This piece joins the two levers of small hand pliers and is the pin they turn on. Heights are from the plane where the levers meet.

- Lower lever: 4 mm hole, opening into a 90° countersink 6 mm wide at −3.5 mm. The piece must be fast in this lever.
- Upper lever: 6 mm hole, opening into a 90° countersink 8.8 mm wide at +3.5 mm. This lever swings through 75° and must not rock.
- Both levers are already hardened when they are joined.
- Shear of up to 1,050 N where the levers meet.
- Nothing may stand above either outer face.
- Dry bench, a drop of oil.
- One per tool, 200,000 a year.

Hardened levers cannot be deformed to hold a pin, so the pin itself must be soft enough to form in place. Cold-heading steel C10C suits that, and heading makes the blank from wire with little waste.

The set rivet is a spool with a step at the meeting plane. Its 4 mm tail fills the lower hole and is spun out into the 6 mm countersink. The step seats on the lower lever with 15 mm² of shoulder, so the spinning load does not clamp the upper one.

The journal is 5.95 mm, which leaves 0.05 mm to turn in. Its 8.7 mm cone seats in the upper countersink and holds the levers face to face against rocking. Both ends are ground flush at 3.5 mm.

The tail is the weakest section: 1,050 N / 12.6 mm² = 83 MPa in shear, which this steel carries.

The part in FreeCAD (millimetres):

```python
"""Pivot rivet. Shoulder rivet as set and ground flush: fast in the lower half, its cone seated on the upper one, which turns."""

from math import radians, tan
import FreeCAD as App
import Part
from FreeCAD import Vector

HEAD_THICK = 7
JOURNAL_BORE, TAIL_BORE = 6, 4  # the rivet's shoulder seats on the lower half
PIVOT_PLAY = 0.05  # on the journal's diameter
PIVOT_HEAD_DIA, SINK_DIA = 8.7, 8.8
TAIL_SINK_DIA, SINK_ANGLE = 6, 90  # the second head is small, so that it spins over under a light load
TOP = HEAD_THICK / 2


def sink_z(radius, sink=SINK_DIA):
    """Height of a countersink of the pivot at a radius."""
    return TOP - (sink / 2 - radius) / tan(radians(SINK_ANGLE / 2))


rim, journal, tail = PIVOT_HEAD_DIA / 2, (JOURNAL_BORE - PIVOT_PLAY) / 2, TAIL_BORE / 2
points = [(0, -TOP), (TAIL_SINK_DIA / 2, -TOP), (tail, -sink_z(tail, TAIL_SINK_DIA)), (tail, 0), (journal, 0),
          (journal, sink_z(journal)), (rim, sink_z(rim)), (rim, TOP), (0, TOP), (0, -TOP)]
profile = Part.Face(Part.makePolygon([Vector(x, 0, z) for x, z in points]))
rivet = profile.revolve(Vector(0, 0, 0), Vector(0, 0, 1), 360)

result = rivet
Part.show(result)
```
